- Closes the wheel chamber of a small worm gearmotor, carries one output bearing and forms a standard mounting face. z runs outward along the output axis from the middle of the case.
- Case: flat seat at z = 26.5 mm, 67 mm bore inside it, four M6 holes on a 76 mm circle at 0, 90, 180 and 270°, tapped 10 mm deep. The recess round the seat is 90.4 mm across.
- Bearing 30 × 55 × 13 from z = 15 to 28, with a 0.5 mm shim behind its outer ring.
- Shaft seal 30 × 40 × 7, outside the bearing.
- Customer's face: 60 h8 spigot ending at z = 39, flange face at z = 36.5, four M6 threads on a 75 mm circle at 45°.
- Load at the bearing: 2.8 kN radial, 190 N axial.
- Oil at 90 °C and 0.3 bar must stay in.
- 10,000 a year.

The cover has to hold a bearing true to the case and to the customer's spigot, and 10,000 a year pays for a die. It is cast in A380, then turned from both sides, drilled and tapped.

A 66.96 mm nose centres it in the case. An O-ring groove at z = 22 leaves 4.4 mm of wall over the bearing seat. A 2 mm cord in the 1.55 mm gap is squeezed by 22 %. The bearing presses on its seat with only 2,800 / (55 × 13) = 4 MPa.

Eight screw positions alternate round the edge, so the flange has eight lobes, 89 mm across, with scallops between them. Solid, it would be a 10 mm thick ring, so pockets 6 mm deep leave 4 mm over the seat. A second ring of pockets lightens the spigot. The four case screws are counterbored to z = 30.2, so their M6 heads stay under the flange face.

The part in FreeCAD (millimetres):

```python
"""Side cover."""

import FreeCAD as App
import Part
from FreeCAD import Vector
from math import cos, radians, sin, sqrt, tan

DRAFT = 1.5
POCKET_DRAFT = 3
STOCK = 0.5  # on machined faces
EDGE = 1
LEAD_IN = 0.5
MOUTH = 0.3
CLEARANCE_HOLE = {4: 4.5, 5: 5.5, 6: 6.6}
OUTPUT_BEARING = (30, 55, 13)  # 6006
OUTPUT_SEAL = (30, 40, 7)  # DIN 3760
SHIM_T = 0.5  # DIN 988
SEAT_Z, DISC_Z, FLANGE_Z, SPIGOT_Z = 26.5, 32, 36.5, 39
FLANGE_R = 44.5
LOBES, SCALLOP_R, SCALLOP_FOOT = 8, 22, 38.3
SPIGOT_D, FLANGE_HOLE_R, FLANGE_THREAD = 60, 37.5, 6  # NMRV 040 side face: spigot 60 h8, four M6 on a 75 circle
COVER_SCREW_R, COVER_SCREW_SEAT, COUNTERBORE_D = 38, 30.2, 10.6
LOBE_POCKET_R, LOBE_POCKET_RIM, LOBE_W, LOBE_POCKET_DEPTH = 32, 2.6, 13.4, 6
RING_POCKET_R, RING_RIB_W, RING_BOSS_D, RING_POCKET_DEPTH = (23, 27.2), 3.6, 5.2, 6.5
CHAMBER_D, OUTPUT_BEARING_Z = 67, 15
BEARING_FLOOR_Z = OUTPUT_BEARING_Z + OUTPUT_BEARING[2] + SHIM_T
BEARING_RELIEF_D, BEARING_RELIEF_Z, SEAL_STOP_D = 47, 29.5, 36
SEAL_Z = SPIGOT_Z - LEAD_IN - OUTPUT_SEAL[2]
SPIGOT_PLAY = 0.04
COVER_GROOVE_Z, COVER_GROOVE_W, COVER_GROOVE_D = 22, 2.65, 63.9


def lean(height, angle=DRAFT):
    """How far a drafted wall leans over that height."""
    return height * tan(radians(angle))


def turned(*corners):
    """The solid of a half section (radius, z) about z, or (radius, z, rounding) after the first corner."""
    points = [Vector(corner[0], 0, corner[1]) for corner in corners]
    edges = []
    last = points[0]
    for i in range(1, len(corners)):
        start = end = points[i]
        arc = None
        if len(corners[i]) > 2:
            r = corners[i][2]
            u = (points[i - 1] - points[i]).normalize()
            v = (points[(i + 1) % len(points)] - points[i]).normalize()
            half = u.getAngle(v) / 2
            start = points[i] + u * (r / tan(half))
            end = points[i] + v * (r / tan(half))
            middle = points[i] + (u + v).normalize() * (r / sin(half) - r)
            arc = Part.Arc(start, middle, end).toShape()
        edges.append(Part.LineSegment(last, start).toShape())
        if arc:
            edges.append(arc)
        last = end
    edges.append(Part.LineSegment(last, points[0]).toShape())
    return Part.Face(Part.Wire(edges)).revolve(Vector(0, 0, 0), Vector(0, 0, 1), 360)


def evenly(count, start=0):
    return [start + k * 360 / count for k in range(count)]


def around(shape, angles):
    """Copies of the shape turned about z."""
    return [shape.rotated(Vector(0, 0, 0), Vector(0, 0, 1), angle) for angle in angles]


def pocket(inner, outer, rib_w, top, depth, corner, scallop_x=None):
    """A drafted pocket between two ribs, centred on +x, its floor edge rounded.

    The outer wall is an arc about z, or about (scallop_x, 0) where it follows a scallop.
    """
    half = radians(180 / LOBES)
    side, centre_x = (1, 0) if scallop_x is None else (-1, scallop_x)
    apex = (rib_w / 2 + corner) / sin(half)
    inner_r, outer_r = inner + corner, outer - side * corner

    def on_rib(x, r, sign):
        a = apex - x
        t = -a * cos(half) + sign * sqrt(r ** 2 - (a * sin(half)) ** 2)
        return Vector(apex + t * cos(half), t * sin(half), 0)

    # centres of the corner roundings, and the directions from them to the walls
    a, b = on_rib(0, inner_r, 1), on_rib(centre_x, outer_r, side)
    to_rib = Vector(-sin(half), cos(half), 0)
    to_inner = a * (-1 / inner_r)
    to_outer = (b - Vector(centre_x, 0, 0)) * (side / outer_r)

    def section(r, z):
        up = Vector(0, 0, z)
        a1, a2 = a + to_inner * r + up, a + to_rib * r + up
        am = a + (to_inner + to_rib).normalize() * r + up
        b1, b2 = b + to_outer * r + up, b + to_rib * r + up
        bm = b + (to_outer + to_rib).normalize() * r + up
        c1, c2, cm, d1, d2, dm = [Vector(p.x, -p.y, p.z) for p in (a1, a2, am, b1, b2, bm)]
        curves = [
            Part.Arc(a1, am, a2),
            Part.LineSegment(a2, b2),
            Part.Arc(b2, bm, b1),
            Part.Arc(b1, Vector(centre_x + side * outer_r + r, 0, z), d1),
            Part.Arc(d1, dm, d2),
            Part.LineSegment(d2, c2),
            Part.Arc(c2, cm, c1),
            Part.Arc(c1, Vector(inner_r - r, 0, z), a1),
        ]
        return Part.Wire([curve.toShape() for curve in curves])

    floor = top - depth
    solid = Part.makeLoft([section(corner, top), section(corner - lean(depth, POCKET_DRAFT), floor)], True, True)
    return solid.makeFillet(corner / 2, [e for e in solid.Edges if e.CenterOfMass.z < floor + 0.01])


def flange_pockets():
    """Two rings of eight pockets: the outer ones between the lobes, the inner ones in the spigot."""
    outer = pocket(LOBE_POCKET_R, SCALLOP_R + LOBE_POCKET_RIM, LOBE_W, FLANGE_Z + STOCK,
                   LOBE_POCKET_DEPTH + STOCK, EDGE, SCALLOP_FOOT + SCALLOP_R)
    inner = pocket(*RING_POCKET_R, RING_RIB_W, SPIGOT_Z + STOCK, RING_POCKET_DEPTH + STOCK, 0.8 * EDGE)
    boss_r, boss_h = RING_BOSS_D / 2 - STOCK, 2 * LOBE_POCKET_DEPTH
    boss = Part.makeCone(boss_r + lean(boss_h), boss_r, boss_h,
                         Vector(sum(RING_POCKET_R) / 2, 0, FLANGE_Z - LOBE_POCKET_DEPTH))
    inner = inner.cut(around(boss, [-180 / LOBES, 180 / LOBES]))
    angles = evenly(LOBES, 180 / LOBES)
    return around(outer, angles) + around(inner, angles)


def scallops():
    r = SCALLOP_R - 0.2
    scallop = turned((0, DISC_Z), (r, DISC_Z, EDGE), (r + lean(SPIGOT_Z - DISC_Z, POCKET_DRAFT), SPIGOT_Z), (0, SPIGOT_Z))
    scallop.translate(Vector(SCALLOP_FOOT + SCALLOP_R, 0, 0))
    return around(scallop, evenly(LOBES, 180 / LOBES))


def bearing_relief():
    """The cast relief behind the output bearing's seat."""
    z = BEARING_FLOOR_Z - STOCK
    return turned((0, z), (BEARING_RELIEF_D / 2 + STOCK, z), (BEARING_RELIEF_D / 2 - STOCK, BEARING_RELIEF_Z, EDGE), (0, BEARING_RELIEF_Z))


def cover_screw_holes():
    hole = Part.makeCylinder(CLEARANCE_HOLE[FLANGE_THREAD] / 2, FLANGE_Z - SEAT_Z, Vector(COVER_SCREW_R, 0, SEAT_Z))
    counterbore = Part.makeCylinder(COUNTERBORE_D / 2, SPIGOT_Z - COVER_SCREW_SEAT, Vector(COVER_SCREW_R, 0, COVER_SCREW_SEAT))
    return around(hole.fuse(counterbore), evenly(4))


def flange_holes():
    """Tapped through holes with their countersunk mouths."""
    r = FLANGE_THREAD / 2
    hole = turned((0, FLANGE_Z), (r + MOUTH, FLANGE_Z), (r, FLANGE_Z - MOUTH), (r, SEAT_Z), (0, SEAT_Z))
    hole.translate(Vector(FLANGE_HOLE_R, 0, 0))
    return around(hole, evenly(4, 45))


bearing, seal, spigot = OUTPUT_BEARING[1] / 2, OUTPUT_SEAL[1] / 2, SPIGOT_D / 2
nose, groove = (CHAMBER_D - SPIGOT_PLAY) / 2, COVER_GROOVE_Z - COVER_GROOVE_W / 2

cover = turned(
    # bearing seat, seal seat, spigot and flange
    (bearing + LEAD_IN, OUTPUT_BEARING_Z), (bearing, OUTPUT_BEARING_Z + LEAD_IN), (bearing, BEARING_FLOOR_Z),
    (SEAL_STOP_D / 2, BEARING_FLOOR_Z), (SEAL_STOP_D / 2, SEAL_Z),
    (seal, SEAL_Z), (seal, SPIGOT_Z - LEAD_IN), (seal + LEAD_IN, SPIGOT_Z),
    (spigot - LEAD_IN, SPIGOT_Z), (spigot, SPIGOT_Z - LEAD_IN), (spigot, FLANGE_Z),
    (FLANGE_R, FLANGE_Z), (FLANGE_R, SEAT_Z),
    # nose with its groove
    (nose, SEAT_Z), (nose, groove + COVER_GROOVE_W), (COVER_GROOVE_D / 2, groove + COVER_GROOVE_W),
    (COVER_GROOVE_D / 2, groove), (nose, groove), (nose, OUTPUT_BEARING_Z + LEAD_IN), (nose - LEAD_IN, OUTPUT_BEARING_Z),
)
cover = cover.cut(scallops())
cover = cover.cut(flange_pockets())
cover = cover.cut(bearing_relief())
cover = cover.cut(cover_screw_holes() + flange_holes())

result = cover.removeSplitter()
Part.show(result)
```
